Needed: 6,000 a year of the piece that holds an auger's shaft down in a padded fork, worked by one mittened hand with at most 110 N.

Datum: the post's centre line, its swivel axis and the underside of its foot (x right, y back, z up). It starts on a steel spacer, 12.7 mm across and 19.05 mm long, that lies along y behind the post's rear face (y = 27) at x = -14.5, z = 111. A screw clamps the spacer's ends. The fork is 67 mm wide, 187.5 mm high, at y = 19 to 30. Shafts of 22 to 32 mm put their tops at z = 155 to 185. On the right, a 6.35 mm rod slopes down and outward to its tip at (44, 19, 56).

Jolts lift the shaft with 105 N. Between trips it stays hooked round the empty fork for months, from -30 to +40 °C, in sun.

The shaft's top varies by 30 mm, so the piece has to stretch and to offer several lengths. I make it a strap of EPDM, 50 IRHD, which stands cold and sun. The band is about 19.5 x 5 mm with seven slots 39.5 mm apart. Each slot is 6.6 mm wide for the rod and has a rim 12 mm thick. That leaves about 110 mm² of rubber beside the slot, more than the band's 95.

The anchor boss is 20 mm thick with a 12.4 mm bore, so it grips the spacer and is squeezed by 1 mm, yet can still turn. The other end is a 36 mm ball for the mitten, cored so that it cures through. The band flows into both ends with 6 mm radii.

It spends months hooked on the empty fork, so it is compression moulded in that loop and parks there unstrained. A flat strap would be cheaper to mould. The hand force and the hold against jolts still need a test.

The model, in build123d:

```python
"""Strap. One moulding in EPDM of 50 IRHD. Freed from the rod, it is turned aside on its spacer to open the fork."""

from build123d import *

SPACER_LENGTH = 19.05
T = 5  # the thickness of the post's steel
LEG_FRONT = 22
LEG_BACK = LEG_FRONT + T
ANCHOR_SPAN, ANCHOR_Z = 29, 111
STRAP_W, STRAP_T, STRAP_EDGE, SECTIONS = 19, 5, 1, 36
SEAM, SEAM_R = 0.6, 2  # the edges rise to a ridge
EYES, FIRST_EYE, EYE_PITCH = 7, 25, 39.5
RIM_LENGTH, RIM_WIDTH, RIM_T, RIM_EDGE, RIM_DRAFT = 27, 15.5, 12, 0.7, 8
SLOT_LENGTH, SLOT_WIDTH, SLOT_DRAFT = 18, 6.6, 1
BALL_D, NECK_BLEND = 36, 6
HOLLOW_D, HOLLOW_END, HOLLOW_DRAFT = 12, 8, 2  # the ball is cored from the side toward the upright to past its centre, so that it cures through
BOSS_D, BOSS_T, BOSS_BORE = 28, 20, 12.4  # the anchor end, a ball with two flats; it grips its spacer, and is lightly squeezed to its length
LOOP_AXIS, LOOP_PULL = Vector(1, 1, 0).normalized(), Vector(4, 3, 1).normalized()  # the mould opens along the second
BOSS_AT, BALL_AT = Vector(-ANCHOR_SPAN / 2, LEG_BACK + SPACER_LENGTH / 2, ANCHOR_Z), Vector(35, 47.5, 8.5)
LOOP = [  # the hooked band at its necks and eyes: x, y, z, and the twist of its width from the loop's axis
    (*BOSS_AT + (0, 0, BOSS_D / 2 + NECK_BLEND), -45),
    (-12, 38, 155.5, -24), (0.5, 24, 189.5, -9), (24.5, -5, 197.5, 2), (48.5, -18, 172, 8),
    (54.5, -17, 133.5, -9), (47, 0, 99, -20), (35, 19, 65.5, -28),
    (32.5, 36.5, 30, -30)]
LOOP_POINTS = [Vector(row[:3]) for row in LOOP]
PATH = Edge.make_spline(LOOP_POINTS, tangents=[Vector(0, 0, 1), (BALL_AT - LOOP_POINTS[-1]).normalized()], scale=False)
EYE_MARKS = [FIRST_EYE + k * EYE_PITCH for k in range(EYES)]


def strap_plane(s):
    """The strap's cross-section at a length s from the first neck: x across it, y out of the loop, z along it."""
    marks = [0, *EYE_MARKS, PATH.length]
    k = sum(mark <= s for mark in marks[1:-1])
    twist = LOOP[k][3] + (LOOP[k + 1][3] - LOOP[k][3]) * (s - marks[k]) / (marks[k + 1] - marks[k])
    along = PATH % (s / PATH.length)
    across = (LOOP_AXIS - along * LOOP_AXIS.dot(along)).rotate(Axis((0, 0, 0), along), twist)
    return Plane(PATH @ (s / PATH.length), x_dir=across, z_dir=along)


def eye_planes():
    """The stiff eyes stay straight, each on a chord of the band: x along the strap, z out of the loop."""
    chords = [[strap_plane(s + d * RIM_LENGTH / 4) for d in (-1, 0, 1)] for s in EYE_MARKS]
    return [Plane((a.origin + b.origin) / 2, x_dir=mid.z_dir, z_dir=mid.y_dir) for a, mid, b in chords]


def band_section():
    x, y = (STRAP_W - SEAM) / 2, STRAP_T / 2
    with BuildSketch(mode=Mode.PRIVATE) as section:
        Polygon((x + SEAM, 0), (x, y), (-x, y), (-x - SEAM, 0), (-x, -y), (x, -y))
        fillet(section.vertices().sort_by(Axis.X)[::5], SEAM_R)
        fillet(section.vertices().filter_by(lambda corner: abs(corner.Y) > y - SEAM), STRAP_EDGE)
    return section.sketch


def ball_end(d, neck):
    """The band runs straight from z = 0 and flows into a ball, whose centre is at z = neck."""
    with BuildPart(mode=Mode.PRIVATE) as end:
        extrude(band_section(), neck)
        with Locations((0, 0, neck)):
            Sphere(d / 2)
        fillet(end.edges(Select.NEW), NECK_BLEND)
    return end.part


with BuildPart(mode=Mode.PRIVATE) as rim:
    with BuildSketch():
        SlotOverall(RIM_LENGTH, RIM_WIDTH)
    extrude(amount=RIM_T / 2, both=True, taper=RIM_DRAFT)
    fillet(rim.faces().filter_by(Axis.Z).edges(), RIM_EDGE)
with BuildPart(mode=Mode.PRIVATE) as slot:
    with BuildSketch(Plane.XY.offset(-RIM_T / 2 - 1)):
        SlotOverall(SLOT_LENGTH, SLOT_WIDTH)
    extrude(amount=RIM_T + 2, taper=-SLOT_DRAFT)
with BuildPart(mode=Mode.PRIVATE) as boss:
    with Locations(Plane(LOOP_POINTS[0], x_dir=(1, 0, 0), z_dir=(0, 0, -1))):
        add(ball_end(BOSS_D, (BOSS_AT - LOOP_POINTS[0]).length))
    with Locations(BOSS_AT):
        Box(2 * BOSS_D, BOSS_T, 2 * BOSS_D, mode=Mode.INTERSECT)
        Cylinder(BOSS_BORE / 2, BOSS_D, rotation=(90, 0, 0), mode=Mode.SUBTRACT)
with BuildPart() as strap:
    section = band_section()
    loft([strap_plane(PATH.length * k / SECTIONS) * section for k in range(SECTIONS + 1)])
    add(boss.part)
    with Locations(strap_plane(PATH.length)):
        add(ball_end(BALL_D, (BALL_AT - LOOP_POINTS[-1]).length))
    with Locations(*eye_planes()):
        add(rim.part)
        add(slot.part, mode=Mode.SUBTRACT)
    with BuildSketch(Plane(BALL_AT, z_dir=-LOOP_PULL).offset(-HOLLOW_END)):
        Circle(HOLLOW_D / 2)
    extrude(amount=BALL_D, taper=-HOLLOW_DRAFT, mode=Mode.SUBTRACT)

result = strap.part
```
